Broken glass and crumbs from ovens and freeze dryers must not fall into a vacuum pump, so its inlet flange needs a guard that stops solids larger than 2 mm, passes 8.6 L/s of air at the start of each pump-down and costs little suction. It lies in a 24 mm bore on a ledge round a 20 mm passage, under a circlip that is 20.8 mm wide inside and whose groove begins 0.5 mm above the ledge. Water vapour passes through it for days, users take it out to wash it, and we fit 2,400 a year.

I use a flat disc of stainless steel 304, laser cut with all its holes in one step. It doesn't rust in the vapour, and it can be washed without fraying.

The sheet is 0.5 mm thick, which just fills the space between ledge and circlip groove, so the disc has hardly any play. At 23.7 mm it drops into the 24 mm bore with 0.15 mm all round.

The holes are 2 mm, the largest that still stop what must be stopped. They stand in a triangular pattern at 2.5 mm pitch, which leaves webs of 0.5 mm and packs 55 holes over the passage. Together they open 55 × 3.14 ≈ 173 mm², 55% of the 20 mm passage. At the start of pump-down the air passes at 8.6 L/s / 173 mm² ≈ 50 m/s, a dynamic pressure of about 15 mbar.

The pattern ends at a radius of 10 mm. The plain rim outside it rests on the ledge, and the circlip covers no hole.

The model, in CadQuery:

```python
"""Inlet screen."""

from math import radians, sin
import cadquery as cq

SCREEN_T = 0.5
MESH_PITCH = 2.5


def mesh(radius):
    places = [((i + j / 2) * MESH_PITCH, j * MESH_PITCH * sin(radians(60))) for i in range(-6, 7) for j in range(-6, 7)]
    return [(x, y) for x, y in places if x * x + y * y <= radius**2]


result = (
    cq.Workplane("XY")
    .circle(11.85)
    .pushPoints(mesh(9.2))
    .circle((MESH_PITCH - SCREEN_T) / 2)
    .extrude(SCREEN_T)
)
```
